Datum: stamp centre on the paper; x right, y rear, z up; mm.

- Job: rear half of a hand stamp's frame. It guides the axle, turns the plate carrier and houses the ink tray.
- Front half: meets it at y = 0; sockets 2 across and 4.5 deep at x ±15, z 66; latch shoulders at y -12, from x ±8.9 outward.
- Steel shell, entered from the rear: inside x ±34.8, z 3.2 to 65.3, corners R5.8; open on top between x ±25.5, and in the base, for the print, between x ±23.5 and out to y 24.5.
- Axle, 3 across: runs from z 48.5 to 8.5 at y = 0, bowing 4.2 forward at z 28.5, slope up to 40°.
- Carrier: faces at x ±23.2 with grooves 3.3 wide, 2 deep, which must always point at y 0, z 28.5.
- Sliding legs: x 26.6 to 34.6, y ±9.7.
- Collar lugs: x 27.5 to 29.9, out to y 12.5, top z 63.5.
- Tray from the rear: 48.6 wide, z 58.1 to 63.8, barbs to x ±25 at y 13.3; pressed up with 7 N.
- Window barb: x ±6, z 64.1 to 65.4.
- Feet: 2.2 screws at x ±29.3, y 13.7, pulling up to 7 N each.
- 100,000 a year.

The half must slide into the shell and close round an axle that is already in place, so I part the frame on the axle's path. The slot, 3.4 mm wide for 0.2 mm of play a side, is then an open edge that the mould forms without a slide. The wall inside the bow belongs to this half and carries the turning pins, 3 mm thick and 2.1 mm proud.

It is moulded in ABS. The inner walls are 1.6 mm thick, and 2.8 mm beside the slot, where the axle bears. The leg channels stay open outward, because the steel closes them.

Two pegs align the roofs and two snap arms tie them. An arm 12 mm long and 1.9 mm thick, bent 0.7 mm, strains 3 x 1.9 x 0.7 / (2 x 12²) = 1.4 %, which ABS stands. Below, each post is solid up to z 10.6 round a 1.75 mm pilot hole. The tray's mouth flares, so that the tray finds its ledges.

The part in FreeCAD (millimetres):

```python
"""Frame rear."""

import FreeCAD as App
import Part
from FreeCAD import Vector
from math import cos, radians, sin, sqrt, tan

DRAFT = 0.6
LEAN = tan(radians(DRAFT))
PLAY = 0.2  # running clearance
FIT = 0.3  # where two moulded pieces must pass: on a pin's diameter, or behind a barb
SEAM = 0.1  # between pieces that stand still
BARB = 0.7  # height of the snaps' barbs
PILOT_D = 1.75
FRAME_X, CLAD_T, CLAD_R = 36, 1.2, 7
CLAD_Z0, CLAD_Z1, CLAD_END = 2, 66.5, 25.5
BODY_X = FRAME_X - CLAD_T
BODY_Z1 = CLAD_Z1 - CLAD_T
BOW_Y, BOW_R = 29, 62  # front and rear, in plan
MOUTH_Y, MOUTH_R = 24.5, 42  # print opening
WAIST_Y, WAIST_Z0, WAIST_Z1, FLARE_Z, WAIST_R = 13.8, 17.5, 50, 56.5, 8
WALL_X, TRACK_X, TRACK_W, PLINTH_Z, POST_X = 24.7, 23.5, 6, 7.4, 23
RAIL_Z, RAIL_SLOPE = 4.5, 19
HOUSE_Z0, HOUSE_Z1, HOUSE_R = 54.3, 68, 50
MARK_W, MARK_X = 1, 22.5  # notches by which the print is lined up
CHANNEL_X0, CHANNEL_X1, CHANNEL_Y, FLOOR_Z = 26.3, 33.8, 9.9, 4.7
ROOM_Y, ROOF_Z, RIB_X, PEG_D = 25.6, 66, 15, 1.8
LATCH_X, LATCH_T, LATCH_L = 8.8, 1.9, 12  # the snap arms that tie the halves' roofs
COLLAR_Z0 = 58.6
COLLAR_Z1 = 69.3
WING_Y = 11
LUG_X1 = 29.9
LUG_Z = 63.5
FOOT_SCREW_AT = (29.3, 13.7, 2.3)
FOOT_SCREW_L = 6.5
BOSS_W = 4.4
BOSS_Z = 10.6
BOSS_Y = FOOT_SCREW_AT[1] + 3
STROKE, PIN_Z, PIN_D, AXLE_D = 40, 28.5, 3, 3
AXLE_Z = PIN_Z + STROKE / 2
TURN_ANGLE, TURN_R0, TURN_R1 = 40, 10, 8  # the slot's steepest slope, its run-in and its crest
TURN_Y = (TURN_R0 + TURN_R1) * (1 - cos(radians(TURN_ANGLE)))
TURN_Z = (TURN_R0 + TURN_R1) * sin(radians(TURN_ANGLE))
DIE_FACE = 9.4
GROOVE_X, OVERRUN = 21.2, 1  # the slot runs on past the rest position, so that the pad stops the die
PAD_T = 4.5
CLOTH_T = 0.5
INKING = 0.3
PAD_Z = AXLE_Z + DIE_FACE - INKING
TRAY_T = 1.2
TRAY_R = 24.3
CLICK_X = 25
CLICK_Y = 13.3
CLICK_ANGLE = 40
TRAY_Z0, TRAY_Z1 = PAD_Z + CLOTH_T, PAD_Z + CLOTH_T + PAD_T + TRAY_T
SLOT_Z0, SLOT_Z1 = TRAY_Z0 - ROOM_Y * LEAN - PLAY / 2, TRAY_Z1 + ROOM_Y * LEAN + PLAY
WINDOW_X = 25.4
WINDOW_T = 1.3
LEDGE_W, LEDGE_H, REAR_Z = 12, 1.3, TRAY_Z1 + 0.3  # the window's barbs and the rim of its rear skirt
HOUSE_EDGE = [(28.7, HOUSE_Z0 - 1), (27.5, 66.6), (25.5, HOUSE_Z1 + 0.5)]


def both(points):
    """A closed outline from its right half."""
    return points + [(-u, v) for u, v in reversed(points) if u]


def locate(axis, at, u=0, v=0):
    """The point (u, v) of the plane that crosses the axis there."""
    return {"x": Vector(at, u, v), "y": Vector(u, at, v), "z": Vector(u, v, at)}[axis]


def outline(points, axis, at, radii=None, inset=0):
    """A polygon with corners rounded as {index: radius}; only a convex one can be inset."""
    radii = radii or {}
    corners = [locate(axis, at, u, v) for u, v in points]
    count = len(corners)
    bends = []
    for i, corner in enumerate(corners):
        before = (corners[i - 1] - corner).normalize()
        after = (corners[(i + 1) % count] - corner).normalize()
        angle = before.getAngle(after)
        tip = corner + (before + after) * (inset / sin(angle))
        if i in radii:
            r = radii[i] - inset
            reach = r / tan(angle / 2)
            inward = (before + after).normalize()
            bends.append([tip + before * reach, tip + inward * (r / sin(angle / 2) - r), tip + after * reach])
        else:
            bends.append([tip])
    edges = []
    for i, bend in enumerate(bends):
        if len(bend) == 3:
            edges.append(Part.Arc(*bend).toShape())
        edges.append(Part.LineSegment(bend[-1], bends[(i + 1) % count][0]).toShape())
    return Part.Wire(edges)


def rect(u0, u1, v0, v1):
    return [(u0, v0), (u1, v0), (u1, v1), (u0, v1)]


def diamond(u, v, w):
    return [(u - w / 2, v), (u, v - w / 2), (u + w / 2, v), (u, v + w / 2)]


def prism(points, axis, start, end, taper=0, radii=None):
    """The outline, drawn in (y, z), (x, z) or (x, y), run along that axis; with taper it narrows toward the end."""
    base = outline(points, axis, start, radii)
    if not taper:
        return Part.Face(base).extrude(locate(axis, end - start))
    top = outline(points, axis, end, radii, abs(end - start) * tan(radians(taper)))
    return Part.makeLoft([base, top], True, True)


def pair(body):
    """The right-hand feature and its left-hand twin."""
    return body.fuse(body.mirror(Vector(0, 0, 0), Vector(1, 0, 0)))


def bow(x, apex=BOW_Y, radius=BOW_R):
    return apex - radius + sqrt(radius**2 - x**2)


def bowed(edge, radius):
    """All that lies behind a front which is bowed in plan; edge is its line (apex, z) from the bottom up."""
    centre = radius - edge[0][0]
    points = [(0, edge[0][1]), *((centre + y, z) for y, z in edge), (0, edge[-1][1])]
    return Part.Face(outline(points, "y", centre)).revolve(Vector(0, centre, 0), Vector(0, 0, 1), 360)


def upright(apex, radius):
    return Part.makeCylinder(radius, 80, Vector(0, radius - apex, -5))


def hoop(inset, end, taper=0):
    """The frame seen from the front, inset from the cladding's outside."""
    x = FRAME_X - inset
    points = both([(x, CLAD_Z0 + inset), (x, CLAD_Z1 - inset)])
    return prism(points, "y", 0, end, taper, dict.fromkeys(range(4), CLAD_R - inset))


def track_island():
    """The wall inside the bow, which belongs to the rear half; the axle slot trims it to its curve."""
    points = [(0, PIN_Z - TURN_Z), (0, PIN_Z + TURN_Z), (-TURN_Y, PIN_Z)]
    return pair(prism(points, "x", TRACK_X, CHANNEL_X0))


def post_side(x):
    """The front edge of a post: outside it follows the cladding, inside it lies further back."""
    edge = bow(FRAME_X - CLAD_T / 2)
    rows = {POST_X: [(19, 1), (11.7, 16), (11.7, 50.5), (17, 53), (26, 54)],
            BODY_X: [(edge + 3.9, 1), (WAIST_Y, WAIST_Z0), (WAIST_Y, WAIST_Z1), (edge, FLARE_Z), (26, 57.5)]}[x]
    points = [(-y, z) for y, z in rows] + [(-26, COLLAR_Z1), (0, COLLAR_Z1), (0, 1)]
    return outline(points, "x", x, {1: WAIST_R, 2: WAIST_R / 2, 3: 2})


def frame_opening(x):
    """The opening between the posts, which widens toward the front."""
    grow = (BOW_Y + 1) * LEAN
    return prism(rect(-x - grow, x + grow, PLINTH_Z - grow, HOUSE_Z0 + grow), "y", -BOW_Y - 1, 0, DRAFT)


def pad_slot():
    """The way of the tray: ledges below it, two ribs above it."""
    z = 2 * SLOT_Z1 - ROOF_Z  # the roof's hollows reach down into the slot
    middle = [(RIB_X - 1.1, z), (RIB_X - 2.5, ROOF_Z)]
    side = [(RIB_X + 1.1, z), (WALL_X, z), (WALL_X, SLOT_Z1), (22.2, ROOF_Z), (RIB_X + 2.5, ROOF_Z)]
    return (
        prism(rect(-WALL_X, WALL_X, SLOT_Z0, SLOT_Z1), "y", 0, -BOW_Y - 1, DRAFT)
        .fuse(prism(rect(-TRACK_X, TRACK_X, HOUSE_Z0 - 1, z), "y", 0, -BOW_Y - 1, DRAFT))
        .fuse(prism(both(middle), "y", 0, -BOW_Y - 1, DRAFT))
        .fuse(pair(prism(side, "y", 0, -BOW_Y - 1, DRAFT)))
        .removeSplitter()
    )


def side_marks():
    """The print's middle, notched into the sides of the opening."""
    return pair(prism(diamond(TRACK_X, 0, MARK_W), "z", 0, RAIL_Z))


def rail_marks():
    """The print's width, notched into the rails."""
    return pair(prism(diamond(MARK_X, -bow(MARK_X), MARK_W), "z", 0, PLINTH_Z))


def frame_rooms():
    """The hollows of a frame half, all open toward the seam: leg channels, print opening and pad slot. The steel closes the channels' sides, and the feet their ends."""
    pocket = [(0, 0), (-17.5, 0), (-CHANNEL_Y + 1, 18), (-CHANNEL_Y + 1, 50.5), (-12, 52), (-17, 57.3), (-23, 58.5), (-23, 70), (0, 70)]
    side = rect(CHANNEL_X0, CHANNEL_X1, FLOOR_Z, BODY_Z1 - 1.5)
    post = (
        prism(side, "y", 0, -23, DRAFT, {1: 5, 2: 5})
        .common(prism(pocket, "x", 0, FRAME_X))
        .common(upright(BOW_Y - 2, BOW_R - 2))
        .cut(prism(rect(WALL_X, FRAME_X, 0, BOSS_Z), "y", -23, 0, DRAFT))  # boss for the foot's screw, from wall to wall
    )
    for x, z in ((LUG_X1 + 1.4, WAIST_Z1), (FRAME_X, LUG_Z - 1.5)):  # rib that holds the collar's lug in, and its root
        post = post.cut(prism(rect(LUG_X1, x, z, COLLAR_Z1), "y", -23, 0, DRAFT))
    post = (
        post
        .fuse(prism(rect(CHANNEL_X0, FRAME_X, 0, COLLAR_Z1), "y", 0, -CHANNEL_Y, DRAFT))
        .fuse(prism(rect(CHANNEL_X0, FRAME_X, COLLAR_Z0 - PLAY, COLLAR_Z1), "y", 0, -WING_Y - SEAM, DRAFT))
    )
    mouth = prism(rect(-TRACK_X, TRACK_X, 0, PLINTH_Z + 0.5), "y", 0, -BOW_Y, DRAFT).common(upright(MOUTH_Y, MOUTH_R))
    return [pair(post), mouth, pad_slot().common(upright(ROOM_Y, HOUSE_R - 3)), side_marks()]


def screw_land():
    """The patch under a post, in plan, before the half is turned to the rear; it has no draft, so that the foot clamps the steel flat on it."""
    return rect(POST_X, FOOT_SCREW_AT[0] + BOSS_W / 2, -BOSS_Y - 1, 0)


def screw_pilots():
    x, y, z = FOOT_SCREW_AT
    return pair(Part.makeCylinder(PILOT_D / 2, z + FOOT_SCREW_L + 0.7, Vector(x, -y, 0)))


def frame_half():
    """This half lying toward the front, before it is turned to the rear and gets its pins, pegs, latches and axle slots."""
    house = [(23.9, FLARE_Z), (23.9, 67.3), (23.2, HOUSE_Z1)]
    rail = [(BOW_Y + 1, 0), (BOW_Y + 1, RAIL_Z - tan(radians(RAIL_SLOPE))), (BOW_Y - 7, RAIL_Z + 7 * tan(radians(RAIL_SLOPE)))]
    rib = rect(-TRACK_W / 2, 1, 0, COLLAR_Z1)
    ledge_z = REAR_Z + LEDGE_H + FIT
    skin = (
        hoop(CLAD_T, -BOW_Y - 1, DRAFT)
        .fuse(prism(rect(-WINDOW_X, WINDOW_X, FLARE_Z, CLAD_Z1 - SEAM), "y", 0, -BOW_Y - 1, DRAFT))
        .fuse(prism(both(house), "y", 0, -BOW_Y - 1, DRAFT))
        .fuse(pair(prism(screw_land(), "z", 0, FLOOR_Z).common(hoop(CLAD_T, -BOW_Y))))
        .common(upright(BOW_Y, BOW_R))
    )
    post = Part.makeLoft([post_side(POST_X), post_side(BODY_X)], True, True)
    half = (
        pair(post)
        .fuse(bowed(rail, BOW_R + 1))
        .fuse(prism(rect(-POST_X - 1, POST_X + 1, HOUSE_Z0 - 1, COLLAR_Z1), "y", 0, -BOW_Y - 1))
        .common(skin)
        .cut(frame_opening(TRACK_X))
        .cut(frame_opening(WALL_X).cut(prism(rib, "x", -FRAME_X, FRAME_X)))
        .cut(prism(rect(-CLAD_END, CLAD_END, HOUSE_Z0 - 0.9, HOUSE_Z1 + 0.4), "y", -WAIST_Y, -BOW_Y - 1).cut(bowed(HOUSE_EDGE, HOUSE_R - WINDOW_T)))
        .cut(prism(rect(-LEDGE_W / 2 - PLAY, LEDGE_W / 2 + PLAY, HOUSE_Z0, ledge_z), "y", -ROOM_Y + 1, -BOW_Y - 1))  # for the window's ledge
    )
    for hollow in [*frame_rooms(), screw_pilots(), rail_marks()]:
        half = half.cut(hollow)
    centre_mark = prism(diamond(0, RAIL_Z, MARK_W / 2), "y", -BOW_Y - 1, -MOUTH_Y + 1)
    return half.cut(centre_mark.rotated(Vector(0, -BOW_Y, RAIL_Z), Vector(1, 0, 0), RAIL_SLOPE))


def track_slots():
    """The axle's path: straight at both ends, bowed to the front round the turning pin."""
    y = -TURN_R0 * (1 - cos(radians(TURN_ANGLE)))
    z = TURN_R1 * sin(radians(TURN_ANGLE))
    mid_y = -TURN_R0 * (1 - cos(radians(TURN_ANGLE / 2)))
    mid_z = TURN_Z - TURN_R0 * sin(radians(TURN_ANGLE / 2))
    start = Vector(POST_X, 0, AXLE_Z - STROKE - SEAM)
    bow_start = Vector(POST_X, 0, PIN_Z - TURN_Z)
    crest_start = Vector(POST_X, y, PIN_Z - z)
    crest_end = Vector(POST_X, y, PIN_Z + z)
    bow_end = Vector(POST_X, 0, PIN_Z + TURN_Z)
    end = Vector(POST_X, 0, AXLE_Z + OVERRUN)
    path = Part.Wire([
        Part.LineSegment(start, bow_start).toShape(),
        Part.Arc(bow_start, Vector(POST_X, mid_y, PIN_Z - mid_z), crest_start).toShape(),
        Part.Arc(crest_start, Vector(POST_X, -TURN_Y, PIN_Z), crest_end).toShape(),
        Part.Arc(crest_end, Vector(POST_X, mid_y, PIN_Z + mid_z), bow_end).toShape(),
        Part.LineSegment(bow_end, end).toShape(),
    ])
    slot = path.makeOffset2D(AXLE_D / 2 + PLAY).Wires[0]
    return pair(Part.Face(slot).extrude(Vector(CHANNEL_X0 + 1 - POST_X, 0, 0)))


def latches():
    y, tip = -LATCH_L - SEAM / 2, LATCH_X + SEAM + BARB
    arm = [(LATCH_X - LATCH_T, 0), (LATCH_X, 0), (LATCH_X, y), (tip, y), (tip - SEAM / 2, y - 0.6), (LATCH_X - 0.4, y - 3), (LATCH_X - LATCH_T + 0.4, y - 3)]
    return pair(prism(arm, "z", ROOF_Z, HOUSE_Z1).common(prism(rect(0, RIB_X, ROOF_Z, HOUSE_Z1), "y", 0, y - 3, DRAFT)))


def click_grooves():
    """The grooves that the tray clicks into."""
    x, y = CLICK_X + SEAM, CLICK_Y + 0.2
    groove = [(TRAY_R, 0), (x + y * LEAN, 0), (x, y), (TRAY_R, y + (x - TRAY_R) / tan(radians(CLICK_ANGLE)))]
    return pair(prism(groove, "z", 0, TRAY_Z1 + 1).common(prism(rect(0, BODY_X, SLOT_Z0, SLOT_Z1), "y", 0, CLICK_Y + 2, DRAFT)))


def tray_mouth():
    mouth = pad_slot().common(prism(rect(-CLAD_END, CLAD_END, 0, REAR_Z), "y", -WAIST_Y, -BOW_Y - 1))
    return mouth.rotated(Vector(0, 0, 0), Vector(0, 0, 1), 180)


def mouth_flare():
    """Leads the tray in between the walls and up onto the ledges."""
    inner = rect(-TRAY_R - SEAM, TRAY_R + SEAM, TRAY_Z0, REAR_Z - SEAM)
    outer = rect(-WINDOW_X, WINDOW_X, TRAY_Z0 - 2.5, REAR_Z - SEAM)
    return Part.makeLoft([outline(inner, "y", 16.5), outline(outer, "y", 23.5)], True, True)


turning_pins = pair(
    Part.makeCylinder(PIN_D / 2, WALL_X - GROOVE_X - PLAY, Vector(GROOVE_X + PLAY, 0, PIN_Z), Vector(1, 0, 0))
)
pegs = pair(Part.makeCylinder(PEG_D / 2, 5, Vector(RIB_X, 1, ROOF_Z), Vector(0, -1, 0)))

result = (
    frame_half()
    .rotated(Vector(0, 0, 0), Vector(0, 0, 1), 180)
    .fuse(track_island())
    .fuse(turning_pins)
    .fuse(pegs)
    .fuse(latches())
    .cut(track_slots())
    .cut(click_grooves())
    .cut(tray_mouth())
    .cut(mouth_flare())
    .removeSplitter()
)
Part.show(result)
```
